Behind an unmanned aircraft's right wing, the aileron swings 20° each way. From its hinge axis, the wing's skins end 1 mm ahead, about 9 mm above and 18 mm below the axis; the trailing edge lies 95 mm aft and 10.5 mm below. The space along the span is 692 mm. From its middle, 5 mm hinge pegs enter 100 and 300 mm to each side, and need 24 mm of depth. A lever sits under the middle, on M3 screws 22 and 38 mm aft that pass right through; on top, an aluminium plate of 28 x 12 x 1.5 mm lies under their heads. A blanking plate on top, 184 mm inboard, takes two 2.9 mm tapping screws. Air load reaches 70 N. The aircraft flies in all seasons, and 12 are built a year.

The hinge lies nearer the upper skin, so the lower nose swings furthest. A square lower corner, 3 mm behind the axis, would come 3.3 mm ahead of it at 20° down and strike the wing's skin. I bevel the nose from 3.5 mm under the axis to a point 12 mm aft, and that corner then stays behind the axis.

The section is the same all along, so the aileron is a bevelled cedar strip sawn to 688 mm and painted. It is about 24 mm deep behind the bevel, 2 mm at the trailing edge, and weighs about 0.3 kg.

The four hinge holes are 5.1 mm in diameter and droop by 9°, which leaves over 5 mm of wood above their ends; level holes would leave about 1 mm. The lever's screws pass through 3.4 mm holes square to the upper face, so their heads seat flat on their plate, which keeps them from sinking into the soft cedar. The blanking plate carries no load, so 2.2 mm pilot holes 13 mm deep are enough.

The model, in FreeCAD:

```python
"""Right aileron."""

import math
import FreeCAD as App
import Part
from FreeCAD import Vector

ROOT_CHORD = 595
WING_THICK = 0.13
WING_CAMBER = 0.023
WING = [(0, 0), (850, 96), (1520, 280)]  # span, leading edge; the trailing edge is straight
EDGE_LAND = 1  # half the thickness of a trailing edge
SURFACE_CHORD = 95
SURFACE_LENGTH = 688
WING_HINGE_X, WING_HINGE_Z, WING_HINGES = ROOT_CHORD - SURFACE_CHORD, 10.5, (-300, -100, 100, 300)
SURFACE_NOSE = ((3, 8.6), (3, -3.5), 12)  # the corners of its nose, and where the bevel ends
HINGE_GAP, HINGE_D, HINGE_DEPTH = 3, 5, 24
HORN_SCREWS = (22, 38)
PILOT = 2.2  # for tapping screws 2.9
SPARE_HORN_Y, SPARE_HORN_DEPTH = -184, 13  # a plate covers each aileron's second horn station, this far from its middle


def cos(degrees):
    return math.cos(math.radians(degrees))


def place(x, y, z, turn=0):
    """A place, turned about y."""
    return App.Placement(Vector(x, y, z), App.Rotation(Vector(0, 1, 0), turn))


def rod(at, d, low, high):
    """A cylinder along the z of a place."""
    return Part.makeCylinder(d / 2, high - low, Vector(0, 0, low)).transformed(at.toMatrix())


def straight(rows, at):
    """The row at this value of its first column, on straight lines between the rows and past their ends."""
    a, b = next((pair for pair in zip(rows, rows[1:]) if at <= pair[1][0]), rows[-2:])
    return tuple(u + (v - u) * (at - a[0]) / (b[0] - a[0]) for u, v in zip(a, b))


def ordinate(u, chord, thick, camber, face):
    """The height of the upper (1) or lower (-1) face at u of the chord."""
    if camber and face < 0 and u > 0.5:
        return -EDGE_LAND + (ordinate(0.5, chord, thick, camber, face) + EDGE_LAND) * 2 * (1 - u)
    half = 5 * thick * (0.2969 * math.sqrt(u) - 0.126 * u - 0.3516 * u ** 2 + 0.2843 * u ** 3 - 0.1036 * u ** 4)
    mean = camber * ((0.8 * u - u * u) / 0.16 if u < 0.4 else (0.2 + 0.8 * u - u * u) / 0.36)
    return chord * (mean + face * half) + face * EDGE_LAND * (1 - max(1 - 2 * u, 0) ** 2)


def foil_z(station, x, face):
    """The height of a face at x."""
    _, nose, tail, thick, camber = station
    return ordinate((x - nose) / (tail - nose), tail - nose, thick, camber, face)


def wing_station(y):
    return (*straight(WING, y), ROOT_CHORD, WING_THICK, WING_CAMBER)


def surface_section():
    """The section of flap and aileron about their hinge (x, z), from the top of the nose round under it."""
    top, chin, bevel = SURFACE_NOSE
    under = foil_z(wing_station(0), WING_HINGE_X + bevel, -1)
    return [top, chin, (bevel, round(under - WING_HINGE_Z, 1)), (SURFACE_CHORD, -EDGE_LAND - WING_HINGE_Z), (SURFACE_CHORD, EDGE_LAND - WING_HINGE_Z)]


class Wedge:
    """A control surface near its horn, about its hinge: the upper and the lower face as two points (x, z) each."""

    def __init__(self, upper, lower):
        self.upper, self.lower = upper, lower
        self.lean = math.degrees(math.atan2(upper[0][1] - upper[1][1], upper[1][0] - upper[0][0]))

    def under(self, x):
        return straight(self.lower, x)

    def screws(self):
        """Places on the upper face, z outward, of the screws that come out at the horn's foot."""
        places = []
        for x in HORN_SCREWS:
            deep = (straight(self.upper, x)[1] - self.under(x)[1]) * cos(self.lean)
            places.append((place(x, 0, self.under(x)[1], self.lean) * place(0, 0, deep), deep))
        return places


WING_WEDGE = Wedge(surface_section()[::4], surface_section()[2:4])
WING_HINGE_DROOP = 9


def hinge_hole(y, droop=0):
    """z out of the nose."""
    return place(0, y, 0, droop - 90) * place(0, 0, -HINGE_GAP / cos(droop))


def surface_holes(hinges, horn, wedge, droop=0):
    """Place, diameter and depth."""
    return [(hinge_hole(y, droop), HINGE_D + 0.1, HINGE_DEPTH) for y in hinges] + [(place(0, horn, 0) * at, 3.4, deep + 3) for at, deep in wedge.screws()]


def strip(section, first, last, holes):
    points = [Vector(x, first, z) for x, z in section]
    profile = Part.Face(Part.makePolygon(points + points[:1]))
    body = profile.extrude(Vector(0, last - first, 0))
    return body.cut([rod(at, d, -deep, 1) for at, d, deep in holes])


def wing_surface_holes():
    return surface_holes(WING_HINGES, 0, WING_WEDGE, WING_HINGE_DROOP)


def spare_horn_screws():
    return [place(0, SPARE_HORN_Y, 0) * at for at, _ in WING_WEDGE.screws()]


def aileron_holes():
    return wing_surface_holes() + [(at, PILOT, SPARE_HORN_DEPTH) for at in spare_horn_screws()]


def make_right_aileron():
    return strip(surface_section(), -SURFACE_LENGTH / 2, SURFACE_LENGTH / 2, aileron_holes())


result = make_right_aileron()
Part.show(result)
```
